- This is the visible face of the left arm of a hired hip assist belt: it gives the arm its colour, and it takes the scratches.
- Datum: hinge middle; x outward, y forward, z down.
- It lies on a black plastic shell that is set 1.4 mm below the arm's finished surface. The shell has two 2.5 mm holes along x, at (y, z) (−32, −15) and (6, −16).
- That shell stops 12.4 mm ahead of the hinge. Beyond it the outward half of the hinge's front lug, which reaches x 5.5 and y 18.6, must be covered.
- The arm's inner shell, on the wearer's side, lies at the finished surface. The cover's rim meets it along the top and round the front, near x 0 beside the hinge.
- The hinge knuckle turns within y ±13, its front end 7.5 degrees up. From its axis, its barrel has a radius of 10.4, its foot rises 10.9, and its tongue runs out 24, through the arm's face. The tongue carries the hip pod, and swings down and under the arm with it.
- The arm's rear slides 45 mm through a housing opening, which leaves 1.2 mm round the finished surface. The slide runs 32 degrees forward of x. Measured along it with the arm pushed in, the inner face of the opening's wall is 73.3 mm behind the hinge.
- No working load; knocks, sweat and cleaning spray.
- 500 a year.

Scratches decide the split: a separate skin can be painted without masking the black shell. It is moulded in PC-ABS, which takes paint well, and finished in silver.

The recess is 1.4 mm deep. A 1.3 mm wall leaves 0.1 mm for adhesive and ends flush with the inner shell, so the arm keeps its 1.2 mm of play in the housing's opening. Along its lower edge the cover stands 1.4 mm proud of the black shell. Two pegs, 2.1 mm at the tip, drop into the 2.5 mm holes. They only place the cover while the adhesive sets, so they can be loose, and no screw shows. A solid peg would be 2.2 mm thick at its root on a 1.3 mm wall, and likely to leave a sink mark in the silver face. So each is a cross of two webs, 0.7 mm thick at the tip and 0.8 mm at the root.

Ahead of the hinge there is no shell beneath, so the cover runs on as a half dome to y 29 and covers the outward half of the front lug by itself. A notch, open outward and downward for the knuckle's tongue, keeps it at least 0.4 mm from each side of the knuckle and 0.6 mm above its foot. If the notch's front side ran parallel to the mould's opening, steel would rub on steel there over some 12 mm. So that side leans 3 degrees, which widens its gap from 0.4 mm at the inner shell to 1 mm at the face. Behind the hinge its lower edge lies at z −8, and rises toward the notch. Its rear end lies 119.3 mm behind the hinge along the slide, so 1 mm of it is still inside the opening's wall when the arm is pulled out by 45 mm.

The part in build123d (millimetres):

```python
"""Left arm cover."""

import math
from functools import cache
from itertools import accumulate
from build123d import *

SLIDE_ANGLE = 32
HINGE_AT, HINGE_TILT = (144, 140, 9.5), 7.5  # middle of the knuckle from the middle of the housing's back, with the arm pushed in
COVER_WALL = 1.3
COVER_GAP = 0.1
DRAFT = 1.5
UNDER = COVER_WALL + COVER_GAP  # a black shell lies so far under its silver cover
SLOPE = math.tan(math.radians(SLIDE_ANGLE))
ARM = {
    "out": [(-120, 8.2 - 51.5 / SLOPE, 0), (-68.5, 8.2, 11), (-25, 14, 16), (40, 11, 0)],
    "seam": [(-120, -4.5 - 59 / SLOPE, 0), (-61, -4.5, 9), (-5, 0, 15), (40, 0.5, 0)],
    "in": [(-120, -13 - 63.2 / SLOPE, 0), (-56.8, -13, 8), (-15, -10.5, 15), (40, -10.5, 0)],
    "top": [(-120, -34.5, 0), (-54, -34.5, 10), (5, -26, 15), (40, -21, 0)],
    "bottom": [(-120, 6.5, 0), (-37, 6.5, 9), (-21, 13.5, 6), (10, 9.5, 6), (40, 6, 0)],
}
ARMS = {"in": ARM, "out": {**ARM, "bottom": [(y, z + UNDER * (y < 0), blend) for y, z, blend in ARM["bottom"]]}}
ARM_FULL = {"out": (2.7, 2.7), "in": (3.2, 3)}
ARM_START, ARM_DOME, ARM_TIP, ARM_TIP_AT = -122, 8, 29, (1, -6)


def along(track, place):
    """A track's value: straight runs, blended at the corners."""
    slopes = [(b[1] - a[1]) / (b[0] - a[0]) for a, b in zip(track, track[1:])]
    value = track[0][1] + slopes[0] * (place - track[0][0])
    for (corner, _, blend), before, after in zip(track[1:], slopes, slopes[1:]):
        past = place - corner
        value += (after - before) * (past if past > blend else max(past + blend, 0) ** 2 / (4 * blend))
    return value


def row(tracks, place, inset):
    """The section at one place, drawn in by inset."""
    def moved(name, by):
        slope = (along(tracks[name], place + 2) - along(tracks[name], place - 2)) / 4
        return along(tracks[name], place) + by * math.hypot(1, slope)
    inward = inset * math.copysign(1, tracks["in"][0][1] - tracks["out"][0][1])
    return {"out": moved("out", inward), "seam": moved("seam", 0), "in": moved("in", -inward), "top": moved("top", inset), "bottom": moved("bottom", -inset)}


def half_section(point, size, half, full, past):
    """One half of a section, leaning in from the seam by the draft; it runs on past the seam if asked."""
    depth, middle = size[half] - size["seam"], (size["top"] + size["bottom"]) / 2
    seam, poles = size["seam"] - past * math.copysign(1, depth), []
    for rim, power in zip((size["top"], size["bottom"]), full):
        waist = 2 ** (-1 / power)
        near = 1.4 * waist - 0.69
        corner = (6 * waist - 1 - near) / 4
        lean = min(math.tan(math.radians(DRAFT)) * abs(depth / (rim - middle)), 0.1)
        quarter = [(size["seam"] + u * depth, middle + (rim - middle) * v * (1 - lean * u)) for u, v in ((near, 1), (corner, corner), (1, near))]
        poles.append([(seam, rim), *quarter])
    poles = [point(*p) for p in (*poles[0], (size[half], middle), *poles[1][::-1])]
    return Wire([Edge.make_bspline(poles, [0] * 4 + [1, 2, 3, 4, 5] + [6] * 4, 3), Edge.make_line(poles[-1], poles[0])])


def arm_rows(tracks, inset, start):
    """Sections of the arm at even steps along its skin, closed by a dome at the tip."""
    fine = [(y, row(tracks, y, inset)) for y in (start + (ARM_DOME - start) * k / 400 for k in range(400))]
    for k in range(161):
        turn = math.radians(k / 2)
        y = ARM_DOME + (ARM_TIP - inset - ARM_DOME) * math.sin(turn)
        fine.append((y, {name: (tip := ARM_TIP_AT[name in ("top", "bottom")]) + (value - tip) * math.cos(turn) for name, value in row(tracks, y, inset).items()}))
    run = [0, *accumulate(math.hypot(b[0] - a[0], b[1]["seam"] - a[1]["seam"], b[1]["top"] - a[1]["top"]) for a, b in zip(fine, fine[1:]))]
    return [fine[min(range(len(run)), key=lambda i: abs(run[i] - run[-1] * k / 40))] for k in range(41)]


@cache
def arm_skin(half, inset=0, past=0, start=ARM_START):
    """The outer or inner half of the left arm as a solid, about the middle of its knuckle."""
    return Solid.make_loft([half_section(lambda x, z: Vector(x, y, z), size, half, ARM_FULL[half], past) for y, size in arm_rows(ARMS[half], inset, start)])


def slide_plane(place, across=0, z=0):
    """From the middle of the housing's back: x runs out along the left slide, y toward the wearer."""
    return Location((0, 0, 0), (0, 0, SLIDE_ANGLE)) * Location((place, across, z))


def slab(x, y, z):
    """A block between three pairs of limits."""
    return Solid.make_box(x[1] - x[0], y[1] - y[0], z[1] - z[0], Plane((x[0], y[0], z[0])))


def prism(plane, outline, amount, draft=0):
    """An outline drawn on a plane and pulled out along its normal."""
    face = Face(Wire.make_polygon([plane.from_local_coords(p) for p in outline]))
    return Solid.extrude_taper(face if face.normal_at().dot(plane.z_dir) > 0 else -face, plane.z_dir * amount, draft) if draft else Solid.extrude(face, plane.z_dir * amount)


ARM_FRAME = Location(HINGE_AT).inverse()  # the housing's axes as the pushed-in left arm sees them
TILT = Rot(-HINGE_TILT, 0, 0)
ARM_END = 77  # along the slide, inside the housing
NOTCH_HALF, NOTCH_FLOOR, ARM_COVER_EDGE = 13.4, -11.5, -8
NOTCH_LEAN = 3  # degrees, of the notch's front side, for the mould's shut-off
ARM_PEGS = [(-32, -15), (6, -16)]
PEG_WIDE, PEG_WEB = 2.1, 0.7  # at the tip


def notch():
    """Its front side leans about x = 0, where the inner shell's notch meets it, and widens toward the face."""
    lean = 30 * math.tan(math.radians(NOTCH_LEAN))
    outline = [(-30, -NOTCH_HALF), (30, -NOTCH_HALF), (30, NOTCH_HALF + lean), (-30, NOTCH_HALF - lean)]
    return TILT * prism(Plane.XY.offset(NOTCH_FLOOR), outline, 30 - NOTCH_FLOOR)


def peg_webs(y, z):
    """A peg as a cross of two thin webs, against sink marks in the face."""
    tip = Plane((9, y, z), x_dir=(0, 1, 0), z_dir=(1, 0, 0))
    halves = PEG_WIDE / 2, PEG_WEB / 2
    return [prism(tip, [(-a, -b), (a, -b), (a, b), (-a, b)], 9, -1) for a, b in (halves, halves[::-1])]


def behind_arm(place=ARM_END):
    return ARM_FRAME * slide_plane(place) * slab((-120, 0), (-150, 150), (-70, 70))


@cache
def make_left_arm_cover():
    with BuildPart() as room:
        add(arm_skin("out", COVER_WALL, 2, ARM_START - 2))
        add([web for y, z in ARM_PEGS for web in peg_webs(y, z)], mode=Mode.SUBTRACT)
    with BuildPart() as cover:
        add(arm_skin("out"))
        add(room.part, mode=Mode.SUBTRACT)
        add([notch(), behind_arm()], mode=Mode.SUBTRACT)
        add(prism(Plane.YZ.offset(-120), [(-130, ARM_COVER_EDGE), (-24, ARM_COVER_EDGE), (-9, ARM_COVER_EDGE - 2.5), (-9, 30), (-130, 30)], 150), mode=Mode.SUBTRACT)
    return cover.part


result = make_left_arm_cover()
```
